- Function: gives threads to the six screws that hold a plastic filler neck on a spray tank.
- Tank top: 2 mm stainless sheet with a 160 mm opening, and six 4.5 mm holes on a 173 mm circle about the same centre.
- Above it: a gasket squeezed to 1.7 mm, then the neck's 4 mm flange. The screws are M4 x 12.
- Through it: a strainer basket hangs in the opening, which must stay 160 mm wide.
- Below: the tank's bent corner allows 200 mm across.
- Loads: the lid is turned by hand with 3 Nm, and a canister may be rested on the neck.
- A hand fits through the opening, but nobody should have to reach into a spray tank to hold a nut. Nothing may rust or drop into the liquid.
- Volume: 30 a year.

In the 2 mm tank top an M4 thread would have fewer than three turns. A ring beneath it adds the depth, and replaces six loose nuts that could fall into the tank.

It is laser-cut from 3 mm stainless 304, tapped, and welded under the sheet, whose material it shares. Three millimetres give a little over four turns. After flange, gasket and sheet the screw has 4.3 mm left, so it fills the whole thread.

The inside is 160 mm, flush with the opening, and the basket passes. The outside is 186 mm, which puts the 173 mm screw circle in the middle of a 13 mm wide band: 4.5 mm of metal remains on each side of every thread. The band stays within the 200 mm that the corner allows, with room for the weld. It is passivated, not painted, as it lives in the liquid.

The model, in OpenSCAD:

```openscad
// Filler ring.
// Welded under the tank's top, it gives the neck's screws their threads.

$fn = 192;

FILLER_D = 160;
FILLER_PCD = 173;
FILLER_RING_D = 186;
FILLER_RING_T = 3;

eps = 0.01;

// Holes along z, through a plate of thickness t that stands on z = 0.
module holes(d, points, t) {
    for (p = points)
        translate([p[0], p[1], -eps])
            cylinder(d = d, h = t + 2 * eps, $fn = 96);
}

module ring(outer, inner, length) {
    linear_extrude(length)
        difference() {
            circle(d = outer);
            circle(d = inner);
        }
}

function polar(r, angle) = [r * cos(angle), r * sin(angle)];

FILLER_HOLES = [for (k = [0:5]) polar(FILLER_PCD / 2, 60 * k)];

module filler_ring() {
    difference() {
        ring(FILLER_RING_D, FILLER_D, FILLER_RING_T);
        holes(4, FILLER_HOLES, FILLER_RING_T);
    }
}

filler_ring();
```
